- Bottom plate of a small indoor robot. It ties the wheel frames to the tail castors' bridge.
- Datum: middle of the drive axle; x toward the tail, y across, mm.
- M6 points: frames (±65, ±115); bridge (94, ±45), (94, ±140), (241, ±40); battery tray (17 ± 46, ±87).
- M4 points for the motor driver: (−160 ± 70, ±35).
- Floor sensors look down at (248, ±85); their M2.5 screws sit 14 either side in y.
- These pass from below: battery 126 × 140 at x = 17, with its strap 50 × 186 and its tray's upright lips, 132 over both in x; wheels, 165 across, from |y| = 147; axle clamps, x ±28, |y| 112 to 138.
- Castors sweep 58 round (175, ±125), and 66 round (−175, ±132), where they also rock.
- The nose edge carries a safety strip for 3 mm sheet. It reaches 20 ahead of the plate and ends 2.5 short of the skirt.
- The skirt surrounds the plate: 3 mm wall, outside from x = −301 to 275 and 480 wide, corners of 180, nose bowed. It slides 12 aft when bumped.
- Lengthwise pull 300 N; mop water.
- 200 a year.

Much of this part is openings, so I make it one flat plate: mild steel 2.66 mm thick, laser cut and powder coated against mop water. With its coating it suits the strip's 3 mm channel.

Ahead of x = 44 the plate narrows to ±125, and from there to x = 85 it is cut away beyond |y| = 143. The wheels therefore drop straight out once the clamps under their axles are off. Notches 68 mm long let the clamps through, and then the axle ends. Round openings of 122 mm at the tail and 136 mm at the nose clear the castors by 2 to 3 mm.

The battery's opening is 134 × 146, crossed by a 54 × 190 slot for its strap. That leaves the narrowest strips in the path of the pull, 15 mm a side. At 300 N they see 300/(2 × 15 × 2.66) = 4 MPa, so the slot costs no useful strength.

Tray and driver get 8.7 and 5.4 mm holes for clinch nuts. For the tray they are a must, because nobody can hold a loose nut inside the closed base. The other screws pass through clearance holes.

The part in CadQuery (millimetres):

```python
"""Pan. z = 0 is its underside, 50 below the middle of the drive axle; z points up."""

import math
import cadquery as cq

STEEL = 2.66
WALL = 3
CLEAR = {2: 2.4, 2.5: 2.9, 3: 3.4, 4: 4.5, 5: 5.5, 6: 6.6, 8: 9}  # ISO 273 medium
CLINCH_HOLE = {4: 5.4, 6: 8.7}


def pair(x, y):
    return [(x, -y), (x, y)]


def four(x, y, about=(0, 0)):
    return [(about[0] + i * x, about[1] + j * y) for i in (-1, 1) for j in (-1, 1)]


LENGTH = 550
CORNER = 180
WIDTH = 480
FLAT_X, FLAT_Y = LENGTH / 2 - CORNER, WIDTH / 2 - CORNER
NOSE_TURN = 35  # here the skirt's corners run into a bow
NOSE_LEAD = 7
NOSE_CENTRE, NOSE_R = FLAT_Y / math.tan(math.radians(NOSE_TURN)) - FLAT_X, CORNER + FLAT_Y / math.sin(math.radians(NOSE_TURN))
PAN_INSET = 8
NOSE_CASTOR_X = -175
CASTOR_X = 175
CASTOR_Y = 125
CASTOR_PLATE = 60
CASTOR_ROOM = 122
NOSE_CASTOR_ROOM = 136
CARRIER_Y = 120
CARRIER_W = 36
CARRIER_SET = (CASTOR_PLATE - CARRIER_W) / 2
NOSE_CASTORS, TAIL_CASTORS = pair(NOSE_CASTOR_X, CARRIER_Y + CARRIER_SET), pair(CASTOR_X, CASTOR_Y)
CAP_W = 26
FRAME_OUT = 125
FRAME_BOLT = 115
FRAME_FEET = [(x, FRAME_BOLT) for x in (-65, 65)]
CAP_WAY, WHEEL_WAYS, PAN_HORN = (34, 110), [(44, FRAME_OUT), (85, 143)], 100
BRIDGE_IN = 111
BRIDGE_OUT = 224
BRIDGE_BOLT = 17
BRIDGE_FEET = pair(BRIDGE_IN - BRIDGE_BOLT, 140) + pair(BRIDGE_IN - BRIDGE_BOLT, 45) + pair(BRIDGE_OUT + BRIDGE_BOLT, 40)
BATTERY, BATTERY_X = (126, 140, 126), 17  # it drops out through the pan on its tray, and so unplugs itself
STRAP_W = 50
STRAP_END = 93
TRAY_HOLES = four(46, 87)
STRAP_HOLES = pair(0, 84)
TRAY_SCREWS = [(BATTERY_X + x, y) for x, y in TRAY_HOLES]
DRIVER_EARS = (70, 35)
DRIVER_X = -160
DRIVER_SCREWS = four(*DRIVER_EARS, (DRIVER_X, 0))
DROP_EARS, DROP_WINDOW = 14, 10
TAIL_SENSORS = pair(248, 85)
BUMPER_GAP = 2.5
BUMPER_DEEP = 20
PAN_NOSE = WALL + BUMPER_GAP + BUMPER_DEEP


def holes(d, places):
    return cq.Workplane("XY").pushPoints(places).circle(d / 2).extrude(STEEL)


def windows(length, width, r, places):
    outline = cq.Sketch().rect(length, width).vertices().fillet(r)
    return cq.Workplane("XY").pushPoints(places).placeSketch(outline).extrude(STEEL)


def both_sides(places):
    """The left side's places are the right side's, turned half round."""
    return [(k * x, k * y) for k in (-1, 1) for x, y in places]


tail, flank = LENGTH / 2 - PAN_INSET, WIDTH / 2 - PAN_INSET
bow_x, bow_r = NOSE_CENTRE - NOSE_LEAD, NOSE_R - PAN_NOSE
turn_x = bow_x - bow_r * math.cos(math.radians(NOSE_TURN))
turn_y = bow_r * math.sin(math.radians(NOSE_TURN))

pan = (
    cq.Workplane("XY")
    .moveTo(turn_x, -flank)
    .lineTo(FLAT_X, -flank)
    .tangentArcPoint((tail, -FLAT_Y), relative=False)
    .lineTo(tail, FLAT_Y)
    .tangentArcPoint((FLAT_X, flank), relative=False)
    .lineTo(turn_x, flank)
    .lineTo(turn_x, turn_y)
    .threePointArc((bow_x - bow_r, 0), (turn_x, -turn_y))
    .close()
    .extrude(STEEL)
)

for x, y in [*WHEEL_WAYS, (NOSE_CASTOR_X, PAN_HORN)]:
    pan = pan.cut(windows(LENGTH, WIDTH / 2, 6, pair(x - LENGTH / 2, y + WIDTH / 4)))

pan = (
    pan.cut(windows(2 * CAP_WAY[0], CAP_W, 6, pair(0, CAP_WAY[1] + CAP_W / 2)))
    .cut(windows(BATTERY[0] + 8, BATTERY[1] + 6, 3, [(BATTERY_X, 0)]))
    .cut(windows(STRAP_W + 4, 2 * STRAP_END + 4, 3, [(BATTERY_X, 0)]))
    .cut(holes(NOSE_CASTOR_ROOM, NOSE_CASTORS))
    .cut(holes(CASTOR_ROOM, TAIL_CASTORS))
    .cut(holes(CLEAR[6], BRIDGE_FEET + both_sides(FRAME_FEET)))
    .cut(holes(CLINCH_HOLE[6], TRAY_SCREWS))
    .cut(holes(CLINCH_HOLE[4], DRIVER_SCREWS))
    .cut(holes(DROP_WINDOW, TAIL_SENSORS))
    .cut(holes(CLEAR[2.5], [(x, y + ear) for x, y in TAIL_SENSORS for ear in (-DROP_EARS, DROP_EARS)]))
)

result = pan
```
